This part fixes one corner of a ride simulator's base to a concrete floor.

- The corner ends in a straight rail, 570 mm long and 45 mm high, that stands on the floor. The part is welded to the rail's outer face. Take the middle of that face at floor level as datum.
- Three upright gussets, 10 mm thick, stand on it against the rail: one in the middle and one 240 mm to each side. The middle one reaches 116 mm out, the others 78 mm.
- Two M20 anchors hold it. They are drilled in place, with the base already standing there.
- An overrunning leg can lift the corner with 43 kN, 120 mm to one side of the datum.
- It lies where people walk during service.
- We need 60 a year.

The two anchors stand 65 mm from the rail, which leaves room for a drill and a socket, and 145 mm to each side, between the gussets. The half nearer to the leg takes 43 × 265 / 290 = 39 kN of the lift. Its anchor is pulled harder than that: when the rail tilts, the plate levers on its outer edge, 57 mm beyond the anchor, which then sees 39 × 122 / 57 = 83 kN. The anchors and their depth in the concrete must be chosen for at least that pull.

The plate is 12 mm S355. Taken as a plain cantilever 240 mm wide, the loaded half would see 39 kN × 65 mm / 5,760 mm³ = 440 MPa. That is past yield, so the gussets must share the load.

The holes are Ø24, so an M20 anchor that is drilled slightly off still fits. At 520 × 122 mm the plate carries all three gussets, and its outer corners are cut off by 42 mm. Outline and holes are laser-cut in one go, and the edges are then broken, since feet and hands meet them.

CAD program (CadQuery, mm):

```python
"""Anchor foot."""

import cadquery as cq

SOLE_T, ANCHOR_D, ANCHOR_X, ANCHOR_Y = 12, 24, 65, 145  # holes for M20 floor anchors
ANCHOR_L, ANCHOR_W, ANCHOR_CUT = 122, 520, 42


def mirrored(points):
    """The points, then their mirror images about the x axis, so that they run on round the outline."""
    return points + [(x, -y) for x, y in reversed(points)]


ANCHOR_OUTLINE = mirrored([(0, ANCHOR_W / 2), (ANCHOR_L - ANCHOR_CUT, ANCHOR_W / 2), (ANCHOR_L, ANCHOR_W / 2 - ANCHOR_CUT)])
ANCHOR_HOLES = mirrored([(ANCHOR_X, ANCHOR_Y)])

foot = (
    cq.Workplane("XY")
    .polyline(ANCHOR_OUTLINE)
    .close()
    .extrude(SOLE_T)
    .faces(">Z")
    .workplane(origin=(0, 0, SOLE_T))
    .pushPoints(ANCHOR_HOLES)
    .hole(ANCHOR_D)
)

result = foot
```
